Core of a solid rubber wheel on a pipe crawler. At some positions a larger wheel bolts on outside it.
- Axle: Ø14.98, with a shoulder from Ø16 to Ø19 (datum) and a 5 × 18 parallel key. An M8 screw in the axle's end clamps the stack.
- The outer face must lie 35 mm from the shoulder. A snap ring or washer bears there.
- Rubber tyre, Ø140, between 6 and 40 mm from the shoulder, bonded to the hub.
- Larger wheel: three Ø4 pins on a 27 mm circle, reaching 8 mm into the outer face.
- Torque: 18 N m peak, reversing.
- Wet grit; 1,800 a year.

Eighteen newton metres at a 7.5 mm radius puts 2,400 N on the key. It bears on 13 × 2 mm of keyway, or about 92 MPa. 6061-T6 takes that, so steel would only add weight. The hub is turned, and the keyway is broached through its full length.

The body is Ø52, which gives the rubber a plain cylinder 28 mm long to bond to. The inner 7 mm is stepped down to Ø48. The bore's inner mouth is chamfered to clear the fillet at the axle's shoulder, so the hub seats on the flat.

The pin holes are 4.2 mm, loose enough for three pins to enter together, with a 0.9 mm lead-in for fitting by feel. If one pin takes all the torque it presses with 1,330 N, under 50 MPa in the hole. The holes stand 60° and 180° from the keyway, so they do not thin the metal above it.

CAD program (CadQuery, mm):

```python
"""Wheel hub."""

import cadquery as cq

HUB_L = 35
HUB_NECK = (48, 7)
HUB_D = 52
ADAPTER_PCD = 27


def turned(*corners):
    """A solid of revolution about z from (radius, z) corners."""
    return cq.Workplane("XZ").polyline(corners).close().revolve(360, (0, 0, 0), (0, 1, 0))


def drilled(d, depth, lead):
    """A blind hole from z = 0 down, with a lead-in at its mouth, ending in the drill's point."""
    return turned((0, 0), (d / 2 + lead, 0), (d / 2, -lead), (d / 2, -depth), (0, -depth - 0.18 * d))


def keyway_top(key, bore):
    return bore / 2 + 0.4 * key[0] + 0.3


def keyway(key, bore, length):
    """The way in a hub for a DIN 6885 key."""
    top = keyway_top(key, bore)
    return cq.Workplane("XY").center(top / 2, 0).rect(top, key[0] + 0.02).extrude(length)


HUB_KEY = (5, 18)
SEAT_D = 15


def hub_blank():
    r, (neck, step) = SEAT_D / 2, HUB_NECK
    return turned(
        (r + 0.6, 0),
        (neck / 2 - 0.5, 0),
        (neck / 2, 0.5),
        (neck / 2, step),
        (HUB_D / 2, step),
        (HUB_D / 2, HUB_L),
        (r + 0.3, HUB_L),
        (r, HUB_L - 0.3),
        (r, 0.6),
    )


pin_hole = drilled(4.2, 9, 0.9).val()
adapter_pins = (
    cq.Workplane("XY", origin=(0, 0, HUB_L))
    .polarArray(ADAPTER_PCD / 2, 60, 360, 3)
    .eachpoint(lambda loc: pin_hole.moved(loc))
)

result = hub_blank().cut(keyway(HUB_KEY, SEAT_D, HUB_L)).cut(adapter_pins)
```
